This is the floor of a desktop robot arm, and the whole machine stands on it. Measured from the arm's turning axis, x rearwards, it locates two side walls 3 mm thick and 25 mm high at y = ±60.5, from x = -7.5 to 124.5, each with a 20 mm tab at x = 47 and M3 fixings at x = 5 and 118. A 3 mm front wall at x = -33.5 has 10 mm tabs at y = ±20.5 and an M3 fixing at y = 0. M3 posts carry the controller at (85.5, -31.7), (37.2, -31.1), (80.4, 20.3) and (52.4, 20.3), and the battery box at x = 143 and 167, y = -24 and 16. A 70 mm turntable above must not overhang the floor. Thumbs press 60 N in all into the side walls near x = 112; six stick-on feet 3 mm high, at x = -15, 70 and 160, y = ±48, take it to the desk. Pupils assemble it; 3,000 are needed a year.

All the neighbours meet this part from above or below, so a flat plate does the job: 3 mm acrylic, laser cut in one pass. The 60 N arrives through walls 25 mm high, which stiffen the plate along both sides as far as x = 124.5. Behind them it is bare for 35.5 mm to the rear feet. Each of these takes 30 x (112 - 70) / (160 - 70) = 14 N, which bends the plate with 14 x 35.5 = 497 N mm. If only 40 mm of its width carries this, the stress is 497 / (40 x 3² / 6) = 8 MPa. Acrylic breaks at about 70 MPa, so the plate needs no ribs.

The outline is 212 x 130 mm. The front edge lies 38 mm ahead of the axis, 3 mm beyond the turntable. The rear edge lies 7 mm behind the last battery posts. At 130 mm wide, 2.9 mm of material remains outside the side walls' slots. The front corners are rounded to 30 mm and still stay outside the turntable.

Slots are 0.2 mm larger than the tabs, for sheet that varies by 0.1 mm. Thirteen 3.2 mm holes take M3 screws from below. Their pan heads are 2.4 mm high, so the 3 mm feet keep them off the desk.

The part in build123d (millimetres):

```python
"""Base plate."""

from build123d import *

T = 3
T_TOLERANCE = 0.1  # the sheet is extruded, and is gauged to this on receipt
PLAY = T_TOLERANCE + 0.1  # a slot is this much larger than its tab
M3_HOLE = 3.2
FOOT_H = 3
FRONT = -38
BASE_L, BASE_W, FRONT_R, BASE_REAR_R = 212, 130, 30, 4
WALL_Y = 60.5
WALL_TAB_X, WALL_TAB_L = 47, 20
WALL_SCREW_XS = (5, 118)
FRONT_WALL_X = -33.5
FRONT_TAB_Y = 20.5
FRONT_TAB_L = 10
FLOOR = FOOT_H + T
PCB_T = 1.6
UNO_HOLES = ((14, 2.5), (14.6, 50.8), (66, 7.6), (66, 35.6))  # the Arduino UNO's, but the second is moved 0.6 away from the pin socket beside it, to clear the screw's head
UNO_CORNER, BOARD_STANDOFF = (88, -45.7), 10
BOX_X = 155
BOX_STANDOFF = 12
BOX_SCREWS = [(x, y) for x in (-24, 16) for y in (-12, 12)]  # sunk in the box's floor
SIDES = (-1, 1)


def platform(length, rear_r):
    """Plate outline, with the wall slots and screw holes that the base shares with the deck, a second plate on top of the walls."""
    with BuildSketch() as outline:
        with Locations((FRONT, 0)):
            Rectangle(length, BASE_W, align=(Align.MIN, Align.CENTER))
        fillet(outline.vertices().group_by(Axis.X)[-1], rear_r)
        fillet(outline.vertices().group_by(Axis.X)[0], FRONT_R)
        with Locations(*[(WALL_TAB_X, s * WALL_Y) for s in SIDES]):
            Rectangle(WALL_TAB_L + PLAY, T + PLAY, mode=Mode.SUBTRACT)
        with Locations(*[(FRONT_WALL_X, s * FRONT_TAB_Y) for s in SIDES]):
            Rectangle(T + PLAY, FRONT_TAB_L + PLAY, mode=Mode.SUBTRACT)
        with Locations(*[(WALL_SCREW_XS[0], s * WALL_Y) for s in SIDES]):
            Circle(M3_HOLE / 2, mode=Mode.SUBTRACT)
    return outline.sketch


CONTROLLER_SEAT = Pos(*UNO_CORNER, FLOOR + BOARD_STANDOFF) * Rot(0, 0, 90)
CONTROLLER = CONTROLLER_SEAT * Pos(0, 0, PCB_T)
BOX = Pos(BOX_X, 0, FLOOR + BOX_STANDOFF) * Rot(0, 0, 90)
BOARD_POSTS = [(CONTROLLER * Pos(*at)).position for at in UNO_HOLES]
BOX_POSTS = [(BOX * Pos(*at)).position for at in BOX_SCREWS]
WALL_SCREWS = [(x, s * WALL_Y) for s in SIDES for x in WALL_SCREW_XS] + [(FRONT_WALL_X, 0)]

with BuildPart() as base:
    with BuildSketch():
        add(platform(BASE_L, BASE_REAR_R))
        with Locations(*WALL_SCREWS, *[(p.X, p.Y) for p in BOARD_POSTS + BOX_POSTS]):
            Circle(M3_HOLE / 2, mode=Mode.SUBTRACT)
    extrude(amount=T)

result = base.part
```
